Fitters must see by eye when the robot's waist stands at zero, to within half a degree. A fixed pointer, 8 mm wide at its tip, stands on the base. We need the mark that turns past it.

It mounts on the outer face of a rib on the turning ring, about 291 mm from the waist axis. Datum is the middle between two M5 threads, 14 mm apart on a level line. Seen from outside, the rib is 33 mm wide there and ends 11 mm below the datum. At zero, the pointer's tip stands 20 mm to the right and 51 mm below, and about 8 mm nearer the waist axis than the rib's face. Nothing may touch it as the ring turns. There is no load beyond a careless hand. Workshop air with oil mist; 400 a year.

Half a degree at 291 mm is 2.5 mm, so a plain notch above the pointer is fine enough. I cut a V, 6 mm wide and 5 deep, into the lower edge of a flat tab, with its point 20 mm to the right of the datum. The pointer's tip stands about 8 mm behind the notch, so fitters must look square onto the tab: from 17 degrees to one side, the mark seems 2.4 mm off, which uses up the half degree.

The tab hangs 46 mm down, which leaves about 5 mm over the pointer's tip: close enough to read, and clear as the ring turns. The upper part is 28 mm wide and stays on the rib. Below the rib it steps out to 32 mm on the right to carry the notch.

It is laser cut from 2.66 mm S235, stiff enough for a knock by hand, with two 5.5 mm holes. The outer corners are rounded to 3 mm. It is tumbled, then powder coated.

CAD program (FreeCAD, mm):

```python
"""Zero tab."""

import math
import FreeCAD as App
import Part
from FreeCAD import Vector

SHEET = 2.66
CLEAR = {3: 3.4, 4: 4.5, 5: 5.5, 6: 6.6, 8: 9, 10: 11, 12: 13.5, 16: 17.5, 20: 22}


def outline(corners):
    """A face on the XY plane from corners (u, v, radius); one corner alone is a circle."""
    if len(corners) == 1:
        u, v, r = corners[0]
        return Part.Face(Part.Wire(Part.makeCircle(r, Vector(u, v, 0))))
    turns, edges = [], []
    for before, (u, v, r), after in zip(corners[-1:] + corners[:-1], corners, corners[1:] + corners[:1]):
        p = Vector(u, v, 0)
        a = (Vector(before[0], before[1], 0) - p).normalize()
        b = (Vector(after[0], after[1], 0) - p).normalize()
        half = a.getAngle(b) / 2
        turns.append((p + a * (r / math.tan(half)), p + (a + b).normalize() * (r / math.sin(half) - r), p + b * (r / math.tan(half))))
    for (start, middle, end), following in zip(turns, turns[1:] + turns[:1]):
        if (start - end).Length > 1e-6:
            edges.append(Part.Arc(start, middle, end).toShape())
        if (end - following[0]).Length > 1e-6:
            edges.append(Part.makeLine(end, following[0]))
    return Part.Face(Part.Wire(edges))


def blank(corners, *windows):
    """A flat blank: its outline less windows and holes."""
    flat = outline(corners)
    for w in windows:
        flat = flat.cut(outline(w))
    return flat.Faces[0]


def drilled(spots, d):
    return [[(u, v, d / 2)] for u, v in spots]


ZERO_TAB_SCREWS = [(-7, 0), (7, 0)]


def zero_tab_flat():
    """Hangs from a rib of the ring; its notch stands over the pointer at zero."""
    return blank([(-14, 8, 3), (-14, -46, 3), (17, -46, 0), (20, -41, 0.5), (23, -46, 0), (32, -46, 3), (32, -20, 3), (14, -12, 3), (14, 8, 3)], *drilled(ZERO_TAB_SCREWS, CLEAR[5]))


flat = zero_tab_flat()
t = SHEET

result = flat.extrude(Vector(0, 0, t))
Part.show(result)
```
